This is one side of the housing round a toy drone's front camera; two make one, so 400,000 a year. Datum: the tilt axis, square to the middle plane where the sides meet.

- **Camera module:** lens face 9.7 mm ahead of the axis; barrel 4.6 across, 3 long; body 5.5 square, 2 deep. A ribbon, up to 5 wide and 1 thick with its fold, leaves behind.
- **Nose:** pocket 14.5 wide, ceiling 4.1 above the axis. Round 2.6 seats on the axis in side walls about 1 thick; stops behind them, 8.55 to 9.75 from the middle plane.
- **Brake:** rubber pads behind, free faces 3.55 from the axis, centred 5.1 from the middle plane.

The user tilts it from level to 90° down, and it must stay put. A push of 10 N on the lens must not break it.

Both sides can come from one ABS cavity if each carries a peg and a socket, 1.9 mm above and below the axis line. Turned face to face, two like halves then locate each other and are glued.

The back is a half round about the tilt axis, 4 mm in radius at the middle plane and, by its draft, 3.94 mm at the middle of each pad. The pads push the camera forward by the 0.1 mm that the pins have in their seats, so it presses 3.94 - 0.1 - 3.55 = 0.29 mm into them, and the squeeze on the axis line stays the same as the camera tilts. That is enough to hold it: the camera weighs under 2 g, which at most 10 mm ahead of the axis asks for 0.2 N·mm, or 0.05 N of friction at the back, and rubber squeezed so far presses with a newton or more. The front is 10 mm ahead of the axis, with rounded corners.

The pin is 2.4 mm across and ends 9.6 mm from the middle plane, so it reaches the stops. If they take all of a 10 N push, each pin carries 5 N about 2.1 mm from its root: 10.5 N·mm / 1.36 mm³ = 8 MPa, which is low for ABS.

Walls are 1.15 mm. A rib stands 0.1 mm beside the module's body, and half-round and slotted notches in the open face let out the lens and the ribbon. Nothing stands behind the module, so glue on the ribs must take the push on the lens. Glue on one side's rib is not enough: the push passes 2.8 mm beside it and peels it with 10 N × 2.8 mm / 1.11 mm³ = 25 MPa. The module must be glued to the ribs of both sides as they are closed. Then the glue is loaded evenly, with 10 N / (2 × 1.1 × 5.5 mm) = 0.8 MPa, which a cyanoacrylate bears on clean ABS.

The ribbon's slot starts 1.5 mm ahead of the axis, because the posts that carry peg and socket leave only 0.84 mm between them for the fold's 1 mm. It goes 2.6 mm deep into each side, since 2.5 would leave a ribbon of 5 no play. So it cuts a way 1.1 mm high and 5.2 mm wide between the posts and out at the back, and still leaves over 0.5 mm of wall beside the socket.

The model, in FreeCAD:

```python
"""Camera half. One of two like halves, open towards z = 0, with its pin along z; the lens looks along -x."""

import math
import FreeCAD as App
import Part
from FreeCAD import Vector

DRAFT = 0.7
PLAY = 0.2
CAMERA_L = 10
CAMERA_W = 14
CAMERA_H = 8
PIN_D = 2.4
PIN_Y = 9.6
MODULE_W = 5.5
BARREL_D = 4.6
BARREL_L = 3
ALONG_X = App.Placement(Vector(0, 0, 0), App.Rotation(Vector(1, 1, 1), 120))  # lays what is drawn along z along x
SIDES = (1, -1)


def lean(height, draft=DRAFT):
    return abs(height) * math.tan(math.radians(draft))


def bar(x0, x1, y0, y1, z0, z1, draft=DRAFT):
    """A rib or pocket: the rectangle at z0, widening by its draft towards z1."""
    rings = []
    for z, d in [(z0, 0), (z1, lean(z1 - z0, draft))]:
        corners = [(x0 - d, y0 - d), (x1 + d, y0 - d), (x1 + d, y1 + d), (x0 - d, y1 + d)]
        rings.append(Part.makePolygon([Vector(x, y, z) for x, y in corners + corners[:1]]))
    return Part.makeLoft(rings, True, True)


def post(x, y, z0, z1, d, draft=DRAFT):
    """A boss or bore: d across at z0, widening by its draft towards z1."""
    foot = Vector(x, y, z0)
    along = Vector(0, 0, math.copysign(1, z1 - z0))
    if draft:
        return Part.makeCone(d / 2, d / 2 + lean(z1 - z0, draft), abs(z1 - z0), foot, along)
    return Part.makeCylinder(d / 2, abs(z1 - z0), foot, along)


def bore(x, y, z0, z1, d, lead=0.2):
    """A seat from its mouth at z0 to z1, with a lead-in."""
    return post(x, y, z0, z1, d, 0).fuse(post(x, y, z0 + math.copysign(lead, z1 - z0), z0, d, 45))


def camera_outline(wall, z):
    """The outline of the camera at height z, moved inwards by wall."""
    r = CAMERA_H / 2 - wall
    back = wall - CAMERA_L
    c = 1.5 - wall  # corner radius
    m = c * (1 - math.sqrt(0.5))
    return Part.Wire([
        Part.Arc(Vector(0, -r, z), Vector(r, 0, z), Vector(0, r, z)).toShape(),
        Part.LineSegment(Vector(0, r, z), Vector(back + c, r, z)).toShape(),
        Part.Arc(Vector(back + c, r, z), Vector(back + m, r - m, z), Vector(back, r - c, z)).toShape(),
        Part.LineSegment(Vector(back, r - c, z), Vector(back, c - r, z)).toShape(),
        Part.Arc(Vector(back, c - r, z), Vector(back + m, m - r, z), Vector(back + c, -r, z)).toShape(),
        Part.LineSegment(Vector(back + c, -r, z), Vector(0, -r, z)).toShape(),
    ])


def camera_skin(wall=0.0):
    """The outside of a camera half, or the room in it."""
    height = CAMERA_W / 2 - wall
    return Part.makeLoft([camera_outline(wall, 0), camera_outline(wall + lean(height), height)], True, True)


def camera_notches():
    """The lens looks out of one; the ribbon leaves by the other, which also cuts its way between the posts."""
    lens = post(0, 0, -CAMERA_L - 1, -CAMERA_L + 2, BARREL_D + PLAY, 0)
    return [lens.transformed(ALONG_X.toMatrix()), bar(-1.5, 5, -0.55, 0.55, 2.6, -1)]


peg_x, peg_y = 0.4, 1.9
half = camera_skin()
half = half.makeChamfer(0.4, [e for e in half.Edges if e.CenterOfMass.z > CAMERA_W / 2 - 0.01])
half = half.cut(camera_skin(1.15))
half = half.fuse(post(0, 0, CAMERA_W / 2 - 0.2, PIN_Y, PIN_D, 0))
half = half.fuse(bar(BARREL_L + 1.2 - CAMERA_L, BARREL_L + 2.4 - CAMERA_L, -3.3, 3.3, (MODULE_W + PLAY) / 2, CAMERA_W / 2 - 0.6))  # the module's rest
for side in SIDES:  # peg and socket
    half = half.fuse(post(peg_x, side * peg_y, 0, CAMERA_W / 2 - 0.6, 2.9))
half = half.removeSplitter()
half = half.fuse(post(peg_x, peg_y, 0, -1.5, 1.1, 0))
half = half.cut(bore(peg_x, -peg_y, 0, 2.4, 1.1 + PLAY, 0.1))
for notch in camera_notches():
    half = half.cut(notch)

result = half.removeSplitter()
Part.show(result)
```
